A tubular cage guards the front of a subsea saw, and an ROV holds on to it. At each corner a rail meets an arm at a right angle, and an upright post stands just inside the corner.

- Rail and arm: 41.3 mm tube, mitred and welded together. They flood and drain only through two 8 mm holes in the rail, which must stay open. There is one near each corner, on the rail's inner side at mid-height, 144.5 mm from the arm's inner side.
- Post: 34.9 mm tube with a 19 mm bore. Its axis is 44.4 mm from the rail's inner side and 63.4 mm from the arm's.
- The piece joins the post's end to both tubes by welding, at the tubes' mid-height.
- Load: 2.2 kN on the post, in any direction.
- The post must flood and drain through its ends.
- Left and right corners should use the same piece. Sixteen are needed a year.

Since the post stands off both tubes, a flat plate has to bridge the corner. It is welded along 137 mm of the rail and 87 mm of the arm, and rounds off round the post at a radius of 35 mm. That leaves a rim of about 18 mm outside the post for its weld.

The worst load is along the post. With 2.2 kN on one plate, 44 mm from the rail, the weld line there bends with 98 Nm. In 6.35 mm plate that is 106 MPa, with the arm's weld not counted.

As drawn, the plate shuts the rail's flood hole: its edge on the rail runs to 150 mm from the arm's inner side, and the hole lies between 140 and 149 mm. Before the plate is made, that edge must be shortened to end 125 mm from the arm, which leaves 15 mm for the weld's end. The weld on the rail is then 112 mm long, and the stress there 129 MPa.

The corner is cut off at 12.5 mm, so the plate clears the weld of the mitre. A 16 mm hole on the post's axis lets water in and out.

S355 is laser cut and welds to the tubes. Being flat, the piece turns over to fit the opposite corner.

The part in CadQuery (millimetres):

```python
"""Cage gusset. Fills the cage's corner; its origin is the post's axis."""

import math
import cadquery as cq

T6 = 6.35
FLOOD_D = 8  # every hollow floods
SNIPE = 25
BAR_D = 41.275
CAGE_SPAN = 1018
CAGE_REACH = 450
CAGE_POST_X = 425
CAGE_POST_Y = -385
CAGE_GUSSET = 150


def touch(point, r, side):
    """Where the tangent from the point meets the circle of radius r about the origin; side is 1 or -1."""
    angle = math.atan2(point[1], point[0]) + side * math.acos(r / math.hypot(*point))
    return r * math.cos(angle), r * math.sin(angle)


x, y = (CAGE_SPAN - BAR_D) / 2 - CAGE_POST_X, -CAGE_REACH + BAR_D / 2 - CAGE_POST_Y
boss_r = BAR_D - 6
top = (x, y + CAGE_GUSSET - 2 * SNIPE)
tip = (x - CAGE_GUSSET, y)

result = (
    cq.Workplane("XY")
    .moveTo(*tip)
    .lineTo(x - SNIPE / 2, y)
    .lineTo(x, y + SNIPE / 2)
    .lineTo(*top)
    .lineTo(*touch(top, boss_r, 1))
    .tangentArcPoint(touch(tip, boss_r, -1), relative=False)
    .close()
    .moveTo(0, 0)
    .circle(FLOOD_D)
    .extrude(T6)
)
```
